- Protects the front of a transformer coil where an electrician bolts a cable to one of seven taps. Spanners and washers must not chafe the paper-covered turns.
- Datum: the middle of the coil's front face at its lower end. The turns reach from 12 to 262 up; the face is flat for 28 to each side.
- Taps stand out of the face at 16 left, at heights 66.6, 108.2, 155 and 196.6, and at 16 right, at 87.4, 134.2 and 175.8.
- Each tap is 4.9 high, 15 wide at its root, and ends in an eye 13.8 wide. The taps are already there when this part goes on.
- A lead comes out of the coil in the middle, 6 up.
- Tape bands 12 wide, wound round the coil between the taps, go over this part.
- Hot spots to 220 °C; varnished and baked.
- 9,000 a year.

The turns have their own insulation, so this is a guard against tools and can be thin.

- **Material and process:** aramid paper 0.5 thick, die cut. It is flexible enough to be worked over seven taps one after another, lies flat under the bands, and stands 220 °C. One stroke cuts outline and windows, so the windows keep their places to one another.
- **Windows 22 x 11:** each passes the 13.8 mm eye and leaves about 3 round the tap's root. Hand-folded taps vary a little, and a tight window would tear or push on the strip.
- **Width 62:** the windows reach 27 from the middle, which leaves a border of 4. The edges pass the flat of the face by 3 and bend back under the bands.
- **Height 242, from 20 to 262 up:** the top is level with the last turn. The lower edge stays above the lead, so it needs no cut-out there.
- **Corners:** radius 3 outside and 2 in the windows, so that tears do not start there.

The model, in CadQuery:

```python
"""Tap sheet. Thin paper that is worked over the taps one by one, and keeps spanner and washers off the turns. The coil's lower end on y = 0."""

import cadquery as cq

tap_turns = (184, 180, 176, 172, 167, 163, 159)
primary_turns = tap_turns[0]
layer_turns, turn_pitch, top_turns = 47, 5.2, 11
winding_h = 250
margin = 12
coil_h = winding_h + 2 * margin
tap_x = 16
finish_z = margin + (layer_turns - top_turns - 0.5) * turn_pitch
tap_spots = [((-1) ** n * tap_x, finish_z - (primary_turns - turns) * turn_pitch) for n, turns in enumerate(tap_turns, 1)]
tap_sheet_w, tap_sheet_h, tap_sheet_t = 62, 242, 0.5
tap_sheet_z = coil_h - margin - tap_sheet_h / 2
tap_window = (22, 11, 2)  # 3 of play all round a tap's root
die_cut_r = 3

window_w, window_h, window_r = tap_window

windows = (
    cq.Workplane("XY")
    .pushPoints(tap_spots)
    .rect(window_w, window_h)
    .extrude(tap_sheet_t)
    .edges("|Z")
    .fillet(window_r)
)

paper = (
    cq.Workplane("XY")
    .center(0, tap_sheet_z)
    .rect(tap_sheet_w, tap_sheet_h)
    .extrude(tap_sheet_t)
    .edges("|Z")
    .fillet(die_cut_r)
    .cut(windows)
)

result = paper
```
